Hard plastic fingertips slip on a bottle or a pen. They need a soft gripping surface on the palm side and round the end, the same for all four fingers of a prosthetic hand.

- Seat: a flat face that runs into a convex quarter round of 5.5 mm radius at the fingertip's end.
- The flat is free for 23.5 mm back from the start of the round. Behind that lies a pocket with a knot that must stay in reach.
- On the narrowest finger the flat is about 7.4 mm wide, and about 6.8 mm where the round begins. The round itself narrows to about 4.6 mm at the finger's end.
- The surface may add no more than 1.5 mm, or the finger meets the thumb too early.
- Each fingertip presses with about 3 N for minutes and 12 N for half a second.
- It is handled daily and should be replaceable.
- 240 a year.

Rubber gives the friction, and 1 mm of sheet stays within the 1.5 mm allowed. A laser cuts the strip flat. It is then wrapped round the fingertip itself and glued on, so a worn one can be peeled off and replaced without a mould ever being needed.

The pad is 6 mm wide, which leaves 0.7 mm to spare on each side of the narrowest finger's flat, and 0.4 mm where the round begins. The round sets this width: a 7 mm pad with 3.3 mm corners would fit most of the flat, but on the round it would stand out by up to 0.5 mm on each side, where an object can catch and lift it. At 6 mm, with 2.9 mm corners, the pad keeps to the round within about 0.1 mm, and one size serves all four. Its flat part is 22 mm long and stops 1.5 mm short of the knot's pocket. At its other end it wraps 85° of the quarter round, so a pen held by the very end of the finger still touches rubber. Laid out, the strip is about 31 mm long: 22 + 6 × 1.48.

The corners have a radius of 2.9 mm, almost half the width. That leaves no square corner for an object to catch and lift.

The part in build123d (millimetres):

```python
"""Finger pad. About the axis of its round seat."""

import math
from build123d import *

FINGER_PAD, FINGER_PAD_R, FINGER_PAD_WRAP = (6, 22, 1, 2.9), 5.5, 85  # width, flat length, thickness, corner; its end is wrapped round the fingertip


def polar(r, angle):
    return r * math.cos(math.radians(angle)), r * math.sin(math.radians(angle))


width, flat, thick, corner = FINGER_PAD
with BuildPart() as pad:
    with BuildSketch(Plane.YZ):
        Circle(FINGER_PAD_R + thick)
        Circle(FINGER_PAD_R, mode=Mode.SUBTRACT)
        Polygon((0, 0), (0, -20), polar(20, FINGER_PAD_WRAP - 90), align=None, mode=Mode.INTERSECT)
        with Locations((0, -FINGER_PAD_R)):
            Rectangle(flat, thick, align=Align.MAX)
    extrude(amount=width / 2, both=True)
    across = pad.edges().filter_by(lambda e: abs(e.length - thick) < 0.01).group_by(Axis.Y)
    fillet(across[0] + across[-1], corner)

result = pad.part
```
